Around the electrode of a plasma torch sits an earthed tube that is the arc's other pole. It joins the torch body to the nozzle and comes off with a hand spanner. 500 a year.

Positions in mm, forward from the body's front face:

- Body: M33 × 1.5 thread, open from -19 to 0. The tube seats on the front face and returns the arc's current there.
- Insulator: collar 31.2 across up to -16.5, then 27.9 to -4.6, with an O-ring at -11 for a 28 bore.
- Ceramic sleeve: 27.9 across, from -4 to 58. The tube stops it in front.
- Electrode: 15 across, shoulder at 60.5. The arc needs 2 of air all round.
- Nozzle: M24 × 1.5 spigot, 10 long, rear bore 19, seating at 100.
- Stay within 50 across.
- Air at up to 3.5 bar, ozone, plasma; the nozzle reaches about 300 °C (estimate).

The tube meets plasma and ozone and carries current, so it is turned from stainless 304, which needs no coating. The rear thread and the sleeve's seat are cut in one chucking, which keeps the sleeve centred on the electrode.

A 28 mm bore takes insulator and sleeve. At 58 mm it steps down to 19 mm, which stops the sleeve and sets the 2 mm gap round the electrode. The bore's rear edge is bevelled so that the O-ring slides in uncut.

The 38 mm outside ends in a shoulder that seats on the body. The threaded end stops 0.5 mm short of the insulator's collar, so the shoulder alone takes the tightening.

Under pressure, the thinnest wall is at the thread relief: (31 - 28)/2 = 1.5 mm, stressed to 0.35 × 14/1.5 = 3.3 MPa.

The nozzle's socket is 3 mm deeper than its spigot, so it seats on the end face. Flats 36 mm across take the spanner.

The part in CadQuery (millimetres):

```python
"""Barrel: z runs forward along its axis, and the body's front face, the brief's zero, lies at z = 160."""

import cadquery as cq

SIDES = (1, -1)
BLOCK_END = 160
TORCH_BORE = 28
BARREL_THREAD, BARREL_Z, BARREL_D, BARREL_END, BARREL_FLATS, BARREL_FLATS_Z = 33, 144, 38, 260, 36, (208, 224)
THREAD_SPARE = 3  # a tapped hole goes so much further than what is screwed in
CERAMIC_Z = 156
CERAMIC_L = 62
CHAMBER_D = 19
NOZZLE_THREAD = 24
NOZZLE_SPIGOT = 10


def slab(w, h, z0, z1, at=(0, 0)):
    """A block or pocket, w along x and h along y."""
    return cq.Workplane("XY").box(w, h, abs(z1 - z0)).translate((*at, (z0 + z1) / 2))


def turned(*corners):
    """A solid turned about the z axis, from (diameter, z) corners."""
    return cq.Workplane("XZ").polyline([(d / 2, z) for d, z in corners]).close().revolve(360, (0, 0), (0, 1))


relief, seat, socket = BARREL_THREAD - 2, CERAMIC_Z + CERAMIC_L, BARREL_END - NOZZLE_SPIGOT - THREAD_SPARE
barrel = turned((TORCH_BORE + 1, BARREL_Z), (relief, BARREL_Z), (BARREL_THREAD, BARREL_Z + 1), (BARREL_THREAD, BLOCK_END - 3),
                (relief, BLOCK_END - 3), (relief, BLOCK_END), (BARREL_D, BLOCK_END), (BARREL_D, BARREL_END - 1.5),
                (BARREL_D - 3, BARREL_END), (NOZZLE_THREAD, BARREL_END), (NOZZLE_THREAD, socket), (CHAMBER_D, socket),
                (CHAMBER_D, seat), (TORCH_BORE, seat), (TORCH_BORE, BARREL_Z + 1.5))
for s in SIDES:
    barrel = barrel.cut(slab(4, BARREL_D, *BARREL_FLATS_Z, (s * (BARREL_FLATS / 2 + 2), 0)))

result = barrel
```
